A lifting boom made of 50 × 50 × 4 mm square tube needs a bearing housing at its root. The boom pivots on a level 25 mm pin in a fork whose cheeks are 60 mm apart. Two flanged bronze bushes run on the pin: 32 mm outside, 25 mm long overall, with a flange 39 mm across and 3.5 mm thick that faces the cheek. The housing's axis crosses the tube's centreline at right angles. The pin carries up to 6.9 kN, and a sideways haul on the boom twists the housing in the fork with 560 N m. Dust is everywhere, and 300 booms are built a year.

Sideways twist calls for bushes as far apart as the fork allows. With two 3.5 mm flanges in a 60 mm gap, a 52 mm long housing leaves 1 mm of play in all, and the bushes sit at its ends with 9 mm between them.

The housing is a ring turned from S355. Its outside is 50 mm, equal to the tube's height, so the tube's coped end wraps about a third of it, and the upper and lower walls end where its curve leaves a groove for the weld. At 52 mm it stands 1 mm proud of the tube on each side, so the bush flanges and not the tube meet the fork.

The 32 mm bore leaves a 9 mm wall, which supports the pressed bushes and stands welding. The weld can still pull the bore by more than the 0.025 mm that an H7 seat allows, so it is first turned to 31.5 mm, and bored right through to 32 H7 once the housing is on the tube. The end faces are wide enough to back the whole 39 mm flange. Chamfers of 0.5 mm start the bushes straight.

The part in CadQuery (millimetres):

```python
"""Boom boss. The pin's axis, level in the boom, is z here, and one end face lies on z = 0."""

import cadquery as cq

BOSS_D = 50
PIVOT_BUSH = (25, 32, 25, 39, 3.5)  # ISO 2795 flanged bush: bore, outside, length, flange, its thickness
BOOM_BOSS_L = 52


def barrel(d, length, edge=0.5, start=0):
    return [(d - 2 * edge, start), (d, start + edge), (d, start + length - edge), (d - 2 * edge, start + length)]


def bore(d, length, edge=0.5, start=0):
    return [(d + 2 * edge, start), (d, start + edge), (d, start + length - edge), (d + 2 * edge, start + length)]


outside = barrel(BOSS_D, BOOM_BOSS_L)
inside = bore(PIVOT_BUSH[1], BOOM_BOSS_L)

result = (
    cq.Workplane("XZ")
    .polyline([(d / 2, z) for d, z in [*outside, *inside[::-1]]])
    .close()
    .revolve(360, (0, 0, 0), (0, 1, 0))
)
```
